- Seals the two solder joints behind a drone's battery socket and steadies the leads there.
- Datum: the socket's back face, z away from the socket.
- Two solder cups, 7 mm across and 5 mm long, stand on this face 16 mm apart. A silicone lead of about 7 mm leaves each.
- The boot sits in a rigid pocket of 30.4 x 14.3 mm at its closed end, widening by 0.6° a side toward the socket, with inside corners of about 1.2 mm.
- The pocket ends at z = 12, in a 2.5 mm wall with a window of 26.4 x 10.3 mm.
- Screws hold the socket against the boot.
- 51.8 V between the leads, 97 A in a long climb, so they run warm.
- Pesticide and fertiliser spray, vibration.
- The boot is threaded over the leads before soldering.
- One for each aircraft, 3,000 a year.

Fertiliser spray between two poles at 51.8 V would corrode the joints and leak current, so each joint gets its own bore with 9 mm of rubber between them. EPDM stands the warmth, weather and spray, and a simple press mould gives the shape.

The seal comes from making the boot slightly too big for its room. The block is 30.8 x 14.6 mm and 12.3 mm long, so at its far end the pocket squeezes it by 0.4 and 0.3 mm, and the socket presses it 0.3 mm shorter when it is screwed home. Most of the rubber can only go inward, onto the cups and leads in their 7 mm bores. The bores have no tightness of their own, so the boot still slides over the leads before soldering.

A nose of 26 x 10 mm runs through the window to z = 18, which is 3.5 mm beyond the wall. It keeps the leads off the window's hard edge as they shake. The block's far edges are rounded by 1.2 mm to seat in the pocket's corners.

CAD program (CadQuery, mm):

```python
"""Socket boot. Is squeezed behind the battery socket: it seals each solder joint in a bore of its own, and grips the leads beyond them."""

import cadquery as cq

SHELL_FILLET = 1.2
GROMMET_BORE = 7
INLET = (40, 14, 30)
POLES = (-8, 8)
BOOT_L = 12
BOOT_NOSE = 6
INLET_R = 2

_, w, h = INLET
boot = (
    cq.Workplane("XY")
    .rect(h + 0.8, w + 0.6)
    .extrude(BOOT_L + 0.3)
    .edges("|Z")
    .fillet(INLET_R)
    .faces(">Z")
    .edges()
    .fillet(SHELL_FILLET)
)
nose = cq.Workplane("XY").slot2D(h - 4, w - 4).extrude(BOOT_L + BOOT_NOSE)

result = (
    boot.union(nose)
    .faces(">Z")
    .workplane(origin=(0, 0, 0))
    .pushPoints([(x, 0) for x in POLES])
    .hole(GROMMET_BORE)
)
```
